A bench-top vacuum chamber for degassing resin needs a rectangular body: roof, two sides and the outer strips of its underside.

- A flat floor plate, 441.5 mm wide over its spacing nibs, closes the middle of the underside. Both long seams must be weldable from both sides.
- Frames 487.5 x 329 mm stand on the floor inside. Leave 1.5 mm beside and above them for welding.
- From the front edge, the mouth frame reaches 4 mm in. Inner frames are centred at 225, 455, 685 and 915 mm. The rear wall's inner face is at 1,140.5 mm, and its edge is welded from outside.
- Two ports pass through the roof 100 mm from the front: a 16 mm spigot 130 mm left of centre and a 27 mm one 130 mm right.
- It carries 1.013 bar from outside, at a factor of 1.5 on yield.
- 100 a year.

The wall only has to span from frame to frame, so its thickness follows from their 230 mm pitch. The moment is 0.1013 x 230² / 12 = 447 N·mm per mm. In 4.76 mm plate that gives 447 x 6 / 4.76² = 118 MPa, a factor of 2.0 for S235. The outer edges of the two end bays can turn, so over the first and last inner frames it is about 145 MPa, a factor of 1.6. Plate of 4 mm would reach about 205 MPa there, a factor of 1.1.

I laser-cut one blank and bend it four times, so no seam runs along an upper edge. Its ends form 29 mm returns underneath. They put both long seams on the flat underside, where a torch reaches them from inside and outside before the frames go in.

The inside is 490.5 x 330.5 mm, which leaves the frames their weld gap. The shell is 1,142 mm long, so it overlaps the rear wall by only 1.5 mm and leaves an open corner for the weld. The port holes are 0.4 mm larger than their spigots.

The model, in CadQuery:

```python
"""Shell."""

import cadquery as cq

WALL = 4.76
WIDTH = 500
HEIGHT = 340
LENGTH = 1150
SHELL_LENGTH = LENGTH - 8  # the rear wall stands out, for an open corner weld that fuses right through
SHELL_BEND = 5  # the tightest inside radius in this plate
FLOOR_SEAMS = 440
ROOT_GAP = 1.5  # at the long seams, and beside and over the frames
WELD_GAP = 0.2  # round the port spigots
PORT_X, PORT_Y = 130, 100
SOCKET_SPIGOT = 16
NIPPLE_SPIGOT = 27


def grown(outline, by):
    width, height, radius = outline
    return width + 2 * by, height + 2 * by, radius + by


def rounded_bar(width, height, radius):
    return cq.Workplane("XZ").rect(width, height).extrude(-SHELL_LENGTH).edges("|Y").fillet(radius)


SHELL_OUTLINE = (WIDTH, HEIGHT, SHELL_BEND + WALL)
SHELL_INSIDE = grown(SHELL_OUTLINE, -WALL)

floor_opening = (
    cq.Workplane("XZ")
    .center(0, -HEIGHT / 2)
    .rect(FLOOR_SEAMS + ROOT_GAP, 4 * WALL)
    .extrude(-SHELL_LENGTH)
)
shell = rounded_bar(*SHELL_OUTLINE).cut(rounded_bar(*SHELL_INSIDE)).cut(floor_opening)

for x, spigot in ((-PORT_X, SOCKET_SPIGOT), (PORT_X, NIPPLE_SPIGOT)):
    port = (
        cq.Workplane("XY", origin=(x, PORT_Y, HEIGHT / 2))
        .circle(spigot / 2 + WELD_GAP)
        .extrude(-WALL)
    )
    shell = shell.cut(port)

result = shell
```
